- This beam joins the two side rails of a garden dump cart and holds up the floor of its tub.
- Datum: the flat underside of the tub, which rests on the beam and lifts off when the cart is emptied.
- The rails are upright steel legs, 1.9 mm thick. Their inner faces are 345.2 mm apart, and their lower edges lie 5 mm below the datum.
- Load: 1,000 N downward, spread across the width. No permanent set at 1.5 times that.
- The steered front tyres pass 43 mm below the datum.
- It lives outdoors, in rain and wet soil.
- 30,000 a year.

The beam has to be shallow, because tyres pass beneath it. A square S235 tube, 20 × 20 × 1.2 mm, leaves them about 23 mm.

Spread over 345 mm, 1,000 N bends it by 1,000 × 0.345/8 = 43 N·m. The section modulus is about 500 mm³, so the stress is 86 MPa, or 130 MPa at 1.5 times, against a yield of 235 MPa.

It is sawn square to 345.2 mm, butts between the rails and is welded to them, then coated with the chassis. The rails cover only the top 5 mm of each end. The rest stays open, so water runs out and the tube needs no drain holes. With nothing to drill, sawing is the only operation.

CAD program (CadQuery, mm):

```python
"""Middle cross member, along Y, about its own middle: the brief's datum is its top face, at z = 10."""

import cadquery as cq

PAD_Y = 169.6
BUSH_FLANGE = (20, 2)
RAIL_Y = PAD_Y + BUSH_FLANGE[1] + 1  # half the gap between the rails: half the tub's width at its hinge, a bush's flange and 1 of side play
MIDDLE_W = 20
MIDDLE_T = 1.2
TUBE_R = 2


def rounded_bar(w, h, length, r):
    return cq.Workplane("XY").box(w, length, h).edges("|Y").fillet(r)


def box_section(w, h, wall, length, r=TUBE_R):
    bore = rounded_bar(w - 2 * wall, h - 2 * wall, length, r - wall)
    return rounded_bar(w, h, length, r).cut(bore)


member = box_section(MIDDLE_W, MIDDLE_W, MIDDLE_T, 2 * RAIL_Y)

result = member
```
